- Carries the ball nut of a prosthetic leg's drive and swings between the two ears of a yoke.
- Datum: the swing axis, with z along the screw, toward the motor.
- Nut: 19.5 across and 22 long, then a nose threaded 18 × 1 and 8 long, pointing down. Flats at its top must stay within a spanner's reach. At the end of travel the screw stops 15.5 below the axis, and the nut must stay wholly on it. At the other end the motor side comes within 25 above.
- Ears: 41.2 apart. From each, an 8 mm pin reaches in to 11 from the midline, and runs in a needle bearing 12 across and 8 wide.
- Thrust washers, 15 × 1.5, go on both sides.
- The yoke's web is 15 before the axis; swing is 4 degrees each way.
- Load: 4 kN along the screw.
- Two a year.

The screw's end sets the height. The nut's nose may reach 15 below the axis, so its shoulder sits at -7 and its top at 15. The body runs from 11 down to -16, which leaves 4 mm of the nut, with its flats, above it. The nut fits a 19.6 bore, and its nose screws into a thread below.

In plan the carrier is 26 × 40. That leaves 3.2 of wall before and behind the nut, and about 1 mm to the web at full swing. Washers in seats 1 deep stand 0.5 proud, so it is 41 wide between the ears.

The needle seats are 11.97, a press fit for thin drawn cups in aluminium. Each carries 2 kN over 12 × 8 mm, or 21 MPa. They are reamed in one pass from side to side, so both pins share one axis.

It is milled from 7075-T6, for the sake of the thin walls and the thread.

The model, in CadQuery:

```python
"""Nut carrier."""

import cadquery as cq

LEAD_IN = 0.5
SEAT_PLAY = 0.1
SEAT_DEPTH = 1
PIVOT_WASHER = (8, 15)
CARRIER_L, CARRIER_W, CARRIER_TOP, CARRIER_END, CARRIER_R = 26, 40, 11, -16, 3
NUT_D = 19.5
NUT_L = 22
NUT_TOP = 15
NUT_NOSE = 18
PIVOT_SEAT = 11.97

nut_bore = NUT_D + SEAT_PLAY

carrier = (
    cq.Workplane("XY", origin=(0, 0, CARRIER_END))
    .box(CARRIER_L, CARRIER_W, CARRIER_TOP - CARRIER_END, centered=(True, True, False))
    .edges("|Z")
    .fillet(CARRIER_R)
    .faces(">Z")
    .workplane(origin=(0, 0, 0))
    .cskHole(nut_bore, nut_bore + 2 * LEAD_IN, 90, depth=CARRIER_TOP - NUT_TOP + NUT_L)
    .faces(">Z")
    .workplane(origin=(0, 0, 0))
    .hole(NUT_NOSE)
)

for side in ("<Y", ">Y"):
    carrier = (
        carrier.faces(side)
        .workplane(origin=(0, 0, 0))
        .hole(PIVOT_WASHER[1] + SEAT_PLAY, SEAT_DEPTH)
        .faces(side)
        .workplane(offset=-SEAT_DEPTH, origin=(0, 0, 0))
        .cskHole(PIVOT_SEAT, PIVOT_SEAT + 2 * LEAD_IN, 90, depth=CARRIER_W / 2)
    )

result = carrier
```
